When a 4.1 t subsea saw is set on deck, two feet touch first while the lifting line holds it upright. Needed: the upright between the saw's clamp and one foot, four a year.

- Top: welded to the underside of a 20 mm steel plate.
- Bottom: welded to the closed top of a foot, 680 mm lower. The sole is 110 mm below that, and reaches 155 mm ahead of the upright's axis and 60 mm behind it.
- A 10 mm gusset is welded along the middle of the rear face.
- Load at the sole: 20 kN upright and 2 kN sideways.
- The saw works at 3,000 m, where the sea presses with 30 MPa.

Strength is easy here. A 100 x 100 x 6 mm hollow section in S355 has, with its rounded corners, a modulus of 62,300 mm³, so 2 kN at 790 mm bends it to 25 MPa. The upright 20 kN adds 9 MPa, and 50 more if it lands on the foot's front edge, 155 mm ahead of the leg's axis. That makes 84 MPa, against a yield strength of 355.

The sea is the real danger. Plate and foot close both ends, and a sealed tube would face 30 MPa on flat walls 88 mm wide: 30 x 88² / (2 x 6²) is over 3,000 MPa. The leg has to flood. A 22 mm hole goes through both side walls 60 mm from each end, so that most of the air leaves and most of the water drains whichever end is up. The holes avoid the rear face, where the gusset is welded.

The section is sawn to 680 mm, and the holes are its only other work.

CAD program (CadQuery, mm):

```python
"""Leg. Z = 0 is its lower end, on the foot; Z runs up to the plate, and X to the rear.

CLAMP_LEVELS and LEG_BOTTOM are heights from the saw's tilt axis; the first level is the underside of the plate.
"""

import cadquery as cq

FLOOD_HOLE = 22
CLAMP_LEVELS = (-180, 40)
LEG = 100
LEG_WALL = 6
LEG_BOTTOM = -860


def hollow(width, height, wall, length):
    outer = cq.Workplane("XY").rect(width, height).extrude(length).edges("|Z").fillet(2 * wall)
    inner = (
        cq.Workplane("XY")
        .rect(width - 2 * wall, height - 2 * wall)
        .extrude(length)
        .edges("|Z")
        .fillet(wall)
    )
    return outer.cut(inner)


leg = hollow(LEG, LEG, LEG_WALL, CLAMP_LEVELS[0] - LEG_BOTTOM)

# Holes through both side walls
bores = (
    cq.Workplane("XZ")
    .pushPoints([(0, z) for z in (60, CLAMP_LEVELS[0] - LEG_BOTTOM - 60)])
    .circle(FLOOD_HOLE / 2)
    .extrude(LEG, both=True)
)

result = leg.cut(bores)
```
